Design the wheel that turns a rubber track round at the end of its lower run. Dimensions are from the wheel's axis and middle plane.

The track's running face lies at radius 80. Two rows of guide lugs, 24 high, leave 30 mm between them there. Down the middle run drive pockets 13 wide, with steel cores to both sides. The wheel turns on two 6204 bearings (20 × 47 × 14), whose inner faces stand 11 mm either side of the middle plane, with a 28 × 47 × 7 lip seal outside each. A fork embraces the wheel, with its inner faces at ±34.75.

At peak drive each strand of track pulls with 1.5 kN, so allow 3 kN on the wheel. It runs in mud and is hosed down. Yearly need: 800.

The tread is 26 mm wide. That leaves 2 mm to the lugs on each side, and spans the 13 mm pockets so that, within its 1 mm chamfers, 5.5 mm on either side runs on the cores.

The wheel is turned from a C45 blank, because both bearing seats must be true to the tread. The hub is 58 in diameter and 66 long, 1.75 mm clear of the fork at each end. Each seat is 22 deep: 14 for the bearing, 7 for the seal and 1 spare. It is bored 0.02 under the bearing's size for a press fit. Between the seats a 41 mm bore leaves shoulders 3 mm high for the outer rings.

A solid disc would be needlessly heavy. A recess 18 deep, milled in one face only, takes out 1.8 kg and leaves an 8 mm web and a 9 mm rim. Zinc plating protects it, with the seats masked.

The model, in FreeCAD:

```python
"""Idler."""

import FreeCAD as App
import Part
from FreeCAD import Vector

IDLER_R = 80
WHEEL_W = 26
HUB_D, HUB_HALF, HUB_BORE, BEARING_IN = 58, 33, 41, 11
WHEEL_RIM = 9
WHEEL_RECESS = 18
BEARING_GRIP = 0.02  # N7 seats
WHEEL_BEARING = (20, 47, 14)


def half_section(corners):
    """The half section (radius, z) of a round piece."""
    points = [Vector(r, 0, z) for r, z in corners]
    return Part.Face(Part.makePolygon(points + points[:1]))


def wheel_blank(radius):
    seat = (WHEEL_BEARING[1] - BEARING_GRIP) / 2
    half = [(HUB_BORE / 2, BEARING_IN), (seat, BEARING_IN), (seat, HUB_HALF - 0.8), (seat + 0.8, HUB_HALF), (HUB_D / 2 - 1, HUB_HALF), (HUB_D / 2, HUB_HALF - 1),
            (HUB_D / 2, WHEEL_W / 2 + 2), (HUB_D / 2 + 2, WHEEL_W / 2), (radius - 1, WHEEL_W / 2), (radius, WHEEL_W / 2 - 1)]
    profile = half_section(half + [(r, -z) for r, z in half[::-1]])
    return profile.revolve(Vector(0, 0, 0), Vector(0, 0, 1), 360)


radius = IDLER_R

disc = wheel_blank(radius)
base = Vector(0, 0, -WHEEL_W / 2)
recess = Part.makeCylinder(radius - WHEEL_RIM, WHEEL_RECESS, base)
recess = recess.cut(Part.makeCylinder(HUB_D / 2 + 2, WHEEL_RECESS, base))
disc = disc.cut(recess)

result = disc
Part.show(result)
```
